For the drive that rolls a robot's forearm, a small motor has to be joined to a strain wave gear inside a box whose walls stand 41 mm from the axis. Take the motor's face as 0 and the gear's side as negative: the motor brings a 34 mm bore, four M3 screws on a 46 mm circle and a 6 mm shaft that needs a 6 × 19 × 6 bearing from 0 to 6 and a 6 × 16 × 5 seal from −7, while the gear's face lies at −15, with a 47.96 mm pilot 2 mm high and an 8 mm flange with six 4.5 mm holes on 71 mm, behind which a 12 mm plate has M4 threads. Peak torque is 38 Nm, grease must stay in the gear, and 12 are wanted yearly.

One set of screws can hold the whole drive. Six M4 × 35 pass through 15 mm of adapter and the gear's 8 mm flange, and fill the plate's 12 mm of thread. The part then needs no rim of its own and can be as small as the gear, 79 mm, which leaves 1.5 mm to the box's walls. By friction at 0.15, 38 Nm asks 1.2 kN of each screw.

It is turned from 6061-T6 bar, as bearing, motor and gear must share an axis. A 33.92 mm boss enters the motor's bore and holds the front bearing in a 19.02 mm seat, with room for retaining compound.

A lip seal shuts the shaft's hole, and an O-ring groove of 51.8 mm surrounds the gear's pilot. The motor's M3 threads are blind, 7.2 mm deep, so grease cannot creep along them.

CAD program (CadQuery, mm):

```python
"""Roll adapter. Its six long screws pass through the gear's flange into the plate behind it."""

import math
import cadquery as cq

LEAD = 0.3  # lead-in chamfer of bores, spigots and shaft ends
PLAY = 0.04
BOND = 0.02  # room for retaining compound
PITCH = {3: 0.5}
CLEARANCE = {4: 4.5}
DRILL_POINT = 140

# Motor: z = 0 is the mounting face; the gear lies below
MOTOR_FLANGE = 6
MOTOR_CIRCLE = 46
MOTOR_SCREW = 3
STATOR = 34
BEARING = (6, 19, 6)
SEAL = 16

ADAPTER_T = 15
ADAPTER_BOSS = 6
SEAL_Z = -7
GEAR_PILOT = 2
CORD_GROOVE = (1.9, 1.2)

# Strain wave gear
GEAR_FLANGE = 79
PILOT = 48
GEAR_CIRCLE = 71
GEAR_SCREWS = 6
GEAR_SCREW = 4

# Radii and heights of the turned section
outside = GEAR_FLANGE / 2
boss = STATOR / 2 - PLAY
bearing = (BEARING[1] + BOND) / 2
seal = SEAL / 2
shaft = (BEARING[0] + 4) / 2
pilot = PILOT / 2
groove = pilot + CORD_GROOVE[0]
bottom = -ADAPTER_T
groove_z = bottom + CORD_GROOVE[1]
pilot_z = bottom + GEAR_PILOT + 0.5
bearing_z = ADAPTER_BOSS - BEARING[2]

adapter = (
    cq.Workplane("XZ")
    .polyline([
        # outside, from low z to high z
        (outside - LEAD, bottom), (outside, bottom + LEAD),
        (outside, -LEAD), (outside - LEAD, 0),
        (boss, 0),
        (boss, ADAPTER_BOSS - LEAD), (boss - LEAD, ADAPTER_BOSS),
        # bore, from high z to low z
        (bearing + LEAD, ADAPTER_BOSS), (bearing, ADAPTER_BOSS - LEAD),
        (bearing, bearing_z),
        (seal + LEAD, bearing_z), (seal, bearing_z - LEAD),
        (seal, SEAL_Z),
        (shaft + LEAD, SEAL_Z), (shaft, SEAL_Z - LEAD),
        (shaft, pilot_z + LEAD), (shaft + LEAD, pilot_z),
        (pilot, pilot_z),
        (pilot, groove_z + LEAD), (pilot + LEAD, groove_z),
        (groove, groove_z),
        (groove, bottom + LEAD), (groove + LEAD, bottom),
    ])
    .close()
    .revolve(360, (0, 0), (0, 1))
)

# Tapped holes for the motor
depth = MOTOR_FLANGE + 1.2
drilled = depth + 3 * PITCH[MOTOR_SCREW]
drill_r = (MOTOR_SCREW - PITCH[MOTOR_SCREW]) / 2
point = drill_r / math.tan(math.radians(DRILL_POINT / 2))
thread = (
    cq.Workplane("XZ")
    .polyline([
        (0, 0), (0, -drilled - point), (drill_r, -drilled), (drill_r, -depth),
        (MOTOR_SCREW / 2, -depth), (MOTOR_SCREW / 2, 0),
    ])
    .close()
    .revolve(360, (0, 0), (0, 1))
    .val()
)
motor_threads = (
    cq.Workplane("XY")
    .polarArray(MOTOR_CIRCLE / 2, 45, 360, 4)
    .eachpoint(lambda place: thread.moved(place))
)

# Clearance holes for the gear's long screws
gear_holes = (
    cq.Workplane("XY")
    .polarArray(GEAR_CIRCLE / 2, 0, 360, GEAR_SCREWS)
    .circle(CLEARANCE[GEAR_SCREW] / 2)
    .extrude(-ADAPTER_T)
)

result = adapter.cut(motor_threads).cut(gear_holes)
```
